At a robot's shoulder the cable bundle leaves the turret beside the rear end of a motor. It must be held there, just before it starts to twist with the joint. The motor itself may not carry it.

Requirements, from the shoulder axis and the turret's end face:

- Two M4 threads in the end face, 39.5 mm to each side of the axis, with 14 mm spacers on them.
- The motor's back stands 13 mm out of that face and may not be touched.
- A bought clip for the 13.5 mm bundle sits centred 10 mm below the axis. It has two M3 screws, 25 mm apart on a level line, and 1.6 mm ears.
- The bundle runs upright through the clip and pulls with up to 30 N.
- 300 a year, indoors, under a cover.

The two threads lie on either side of the motor, so a flat bridge between them is the simplest holder. On its spacers it clears the motor's back by 1 mm.

It is 90 x 22 x 3 mm, laser-cut S235, tapped and zinc plated. The width is set off-centre, from 6 mm above the axis to 16 mm below, because the clip sits 10 mm below.

Thickness follows from the clip's threads: 3 mm gives an M3 screw six turns, so no nuts are needed in the narrow gap behind. An M3 x 5 screw through the 1.6 mm ear ends 0.4 mm past the plate, still short of the motor.

The upright pull bends the plate on edge, its strong way. Taken square to the plate instead, as the worst case, 30 N at mid-span gives 30 x 79 / 4 = 590 N mm. Even with an M3 hole taken out of the width, the section carries that at about 21 MPa.

The part in CadQuery (millimetres):

```python
"""Anchor plate. The origin is on the shoulder axis, in the plate's back, 14 mm out from the turret's end face. y points up, z away from the turret."""

import cadquery as cq

CLEAR = {3: 3.4, 4: 4.5, 5: 5.5, 6: 6.6, 8: 9, 10: 11}  # ISO 273, medium

CLIP_SCREWS = [(x, 0) for x in (-12.5, 12.5)]
ANCHOR_PLATE = (90, 22, 3)
ANCHOR_SCREWS = [(79 / 2, 0), (-79 / 2, 0)]
ANCHOR_CLIP = (0, -10, ANCHOR_PLATE[2])
ANCHOR_TAPS = 3

length, width, thickness = ANCHOR_PLATE
plate = (
    cq.Workplane("XY")
    .center(0, ANCHOR_CLIP[1] / 2)
    .rect(length, width)
    .extrude(thickness)
    .edges("|Z")
    .fillet(5)
    .faces(">Z")
    .workplane(origin=(0, 0, thickness))
    .pushPoints(ANCHOR_SCREWS)
    .hole(CLEAR[4])
    .faces(">Z")
    .workplane(origin=ANCHOR_CLIP)
    .pushPoints(CLIP_SCREWS)
    .hole(ANCHOR_TAPS)
)

result = plate
```
